One motor must drive the wheels on both sides of a claw crane's bridge, and this part takes the turning from the gear to both. Measured along x from the bridge's middle, it runs in 6 mm bronze bushes at ±318 mm and carries wheels with 24 mm treads at ±341 mm (M3 set screws at ±351, hubs ending at ±359.5), the gear's set screw at -324.7 and a collar's at +325.2, all with 6 mm bores, and there is room out to ±365 mm. It turns at 140 rpm, each wheel presses with up to 60 N, and the tyres slip at 36 N together, at which the two sides may differ by 0.5 mm at the tread; it works indoors without oiling, 500 a year.

The bores set a 6 mm shaft, so I check whether that is stiff enough. If the far wheel took all 36 N, the torque would be 36 × 12 = 432 N mm. Over the 676 mm from gear to wheel that twists it 432 × 676 / (77,000 × 123) = 0.031 rad, or 0.4 mm at the tread. That's inside the limit.

Each wheel hangs 20 mm outside its bush: 60 × 20 = 1,200 N mm, which is under 70 MPa even at the gear's flat.

Stainless 303 cuts well and needs no plating, which would upset the fit. The diameter is 5.95 mm, leaving 0.05 mm in the bushes. The shaft is 719 mm long, flush with the wheel hubs, with 0.5 mm chamfers.

Four ground flats, 6 mm long and 0.45 mm deep, sit under the set screws. The screws can't slip round on them, and any burr they raise stays below the surface, so hubs still pull off.

The part in build123d (millimetres):

```python
"""Cross shaft. It is built along Z from its middle, so z here is the brief's x."""

from build123d import *

SHAFT_D = 5.95
BORE = 6
FLAT_DEEP = 0.45
FLAT_R = SHAFT_D / 2 - FLAT_DEEP
WHEEL_W = 13
HUB_L = 12
HUB_SCREW = 10
GEAR_HUB = 7
BUSH_FLANGE = 2
END_PLAY = 0.2
CLIP_GROOVE, CLIP_W, CLIP_END = 5, 0.75, 1.5  # DIN 6799 5
PLATE_T = 2
Y_ROD_X = 341
BRIDGE_IN = 317
X_RODS = (-12, 91)
FRAME_Y = 13
SPACER_L = 40
MOTOR_PLATE_Y = FRAME_Y + PLATE_T + SPACER_L
SPOOL_L = 16
X, Y, Z = Vector(1, 0, 0), Vector(0, 1, 0), Vector(0, 0, 1)
CUT = Mode.SUBTRACT


def across(axis, at):
    """The sketch plane square to an axis. Its coordinates are X: (y, z), Y: (x, z), Z: (x, y)."""
    return {"X": Plane.YZ.offset(at), "Y": Plane.XZ.offset(-at), "Z": Plane.XY.offset(at)}[axis]


def prism(sketch, axis, start, end, mode=Mode.ADD):
    """Extrudes a sketch along an axis, from start to end."""
    extrude(across(axis, start) * sketch, amount=end - start, dir={"X": X, "Y": Y, "Z": Z}[axis], mode=mode)


def pads(spots, w, h, r=0):
    with BuildSketch() as sketch:
        with Locations(*spots):
            RectangleRounded(w, h, min(r, 0.499 * min(w, h))) if r else Rectangle(w, h)
    return sketch.sketch


def outline(points, r=0):
    with BuildSketch() as sketch:
        with BuildLine():
            Polyline(*points, close=True)
        make_face()
        if r:
            fillet(sketch.vertices(), r)
    return sketch.sketch


def turned(profile, mode=Mode.ADD):
    """Revolves (radius, z) points about Z."""
    revolve(Plane.XZ * outline(profile), Axis.Z, mode=mode)


def barrel(d, z0, z1, edge=0.4):
    turned([(0, z0), (d / 2 - edge, z0), (d / 2, z0 + edge), (d / 2, z1 - edge), (d / 2 - edge, z1), (0, z1)])


def clip_groove(z):
    turned([(CLIP_GROOVE / 2, z), (BORE, z), (BORE, z + CLIP_W), (CLIP_GROOVE / 2, z + CLIP_W)], CUT)


GEAR_OUT = PLATE_T + BUSH_FLANGE + END_PLAY  # from a plate's inner face to the gear's hub
SPOOL_Y = FRAME_Y - BUSH_FLANGE - END_PLAY - SPOOL_L
WHEEL_Y = (X_RODS[0] - WHEEL_W / 2 - END_PLAY, X_RODS[1] + WHEEL_W / 2 + END_PLAY)
GEAR_SCREW_Y = MOTOR_PLATE_Y + GEAR_OUT + GEAR_HUB / 2
CROSS_HALF = Y_ROD_X + WHEEL_W / 2 + HUB_L
SHAFTS = {  # ends, and the middles of the flats for set screws
    "cross": ((-CROSS_HALF, CROSS_HALF), (-Y_ROD_X - HUB_SCREW, -BRIDGE_IN - GEAR_OUT - GEAR_HUB / 2, BRIDGE_IN + GEAR_OUT + 4, Y_ROD_X + HUB_SCREW)),
    "axle": (WHEEL_Y, (X_RODS[0] + HUB_SCREW, MOTOR_PLATE_Y - 6 - END_PLAY, GEAR_SCREW_Y, X_RODS[1] - HUB_SCREW)),
    "spool": ((WHEEL_Y[0] - CLIP_W - CLIP_END, WHEEL_Y[1] + CLIP_W + CLIP_END),
              (SPOOL_Y + SPOOL_L / 2, GEAR_SCREW_Y, X_RODS[1] - WHEEL_W / 2 - 4 - END_PLAY)),
}
FLAT_L = 6
kind = "cross"

(start, end), flats = SHAFTS[kind]
with BuildPart() as part:
    barrel(SHAFT_D, start, end, 0.5)
    prism(pads([(0, z) for z in flats], BORE, FLAT_L), "X", FLAT_R, BORE, CUT)
    if kind == "spool":
        clip_groove(start + CLIP_END)
        clip_groove(end - CLIP_END - CLIP_W)

result = part.part
```
